- A robot's cable harness rises through a fixed tube on the swing axis. This part hangs from the turning turret, passes through the tube, and carries the lower end of the harness round with it, 170° each way.
- Datum: the swing axis and the bed plate's top; x radial, z up.
- Above the tube: a turret pad at z = 188, with two M5 threads at x = 30, y ±6.
- The tube reaches from z = 55 to 181, and its narrowest bore is 32 mm. The harness, about 17 mm thick, shares it and is tied to the part.
- Below: a cable clip with an M5 screw at x = 28, y = -25, about z = 31. The base's floor is at z = 46.
- It goes in from below, with tube and turret already in place.
- Allow a 5 N pull at the clip.
- One a robot, 1,500 a year.

The part must fill little of the bore and still reach outward at both ends. A strip bent into a C does this. It is 14 x 3 mm, stands 10 mm off the axis, and leaves the rest of the bore to the harness.

The upper tab has to come up through the 32 mm bore. It is 24 mm wide with 6 mm corners. Moved 23.5 mm sideways, its farthest point lies 14.8 mm from the axis and the strip's edge 15.2 mm, so both pass inside 16 mm. Above the tube it slides out over its pad.

The 5 N pull acts 157 mm below the screws: 785 N mm on a section modulus of 21 mm³ gives 37 MPa, which is low for DC01. The clip's thread is tapped in the lower tab.

The blank is laser-cut and bent at both ends with a 3 mm inside radius. It is tumbled until its edges are round, because the harness lies against them, and then zinc plated.

CAD program (CadQuery, mm):

```python
"""Harness driver."""

import cadquery as cq

DRIVER_X, DRIVER_HALF, DRIVER_T, DRIVER_BEND, DRIVER_Z = 10, 7, 3, 3, (31, 188)
HEAD_X, FOOT_X = (24, 36), (22, 34)
CLEAR = 5.5
CLIP_TAP = 5

x, t, r, (low, high) = DRIVER_X, DRIVER_T, DRIVER_BEND, DRIVER_Z

# bent strip with its two tabs
strip = (
    cq.Workplane("XZ")
    .polyline([
        (x, low), (FOOT_X[0], low), (FOOT_X[0], low + t), (x + t, low + t),
        (x + t, high), (HEAD_X[0], high), (HEAD_X[0], high + t), (x, high + t),
    ])
    .close()
    .extrude(DRIVER_HALF, both=True)
    .edges("|Y and <X").fillet(r + t)
    .edges("|Y")
    .edges(cq.selectors.BoxSelector((x + t - 1, -1, low + t - 1), (x + t + 1, 1, high + 1)))
    .fillet(r)
)

# foot, with the clip's tapped hole
foot = (
    cq.Workplane("XY", origin=(0, 0, low))
    .moveTo(sum(FOOT_X) / 2, (DRIVER_HALF - 31) / 2)
    .rect(FOOT_X[1] - FOOT_X[0], DRIVER_HALF + 31)
    .extrude(t)
    .edges("|Z and (>X or <Y)").fillet(5)
    .faces(">Z").workplane(origin=(28, -25, 0))
    .hole(CLIP_TAP)
)

# head, with the screw holes; it passes the tube
head = (
    cq.Workplane("XY", origin=(0, 0, high))
    .moveTo(sum(HEAD_X) / 2, 0)
    .rect(HEAD_X[1] - HEAD_X[0], 24)
    .extrude(t)
    .edges("|Z and <X").fillet(3.5)
    .edges("|Z and >X").fillet(6)
    .faces(">Z").workplane(origin=(30, 0, 0))
    .pushPoints([(0, -6), (0, 6)])
    .hole(CLEAR)
)

# inside corners where the tabs widen
driver = (
    strip.union(foot).union(head)
    .edges("|Z")
    .edges(cq.selectors.BoxSelector((FOOT_X[0] - 1, -DRIVER_HALF - 1, low), (FOOT_X[0] + 1, -DRIVER_HALF + 1, low + t)))
    .fillet(2)
    .edges("|Z")
    .edges(cq.selectors.BoxSelector((HEAD_X[0] - 1, -DRIVER_HALF - 1, high), (HEAD_X[0] + 1, DRIVER_HALF + 1, high + t)))
    .fillet(1)
)

result = driver
```
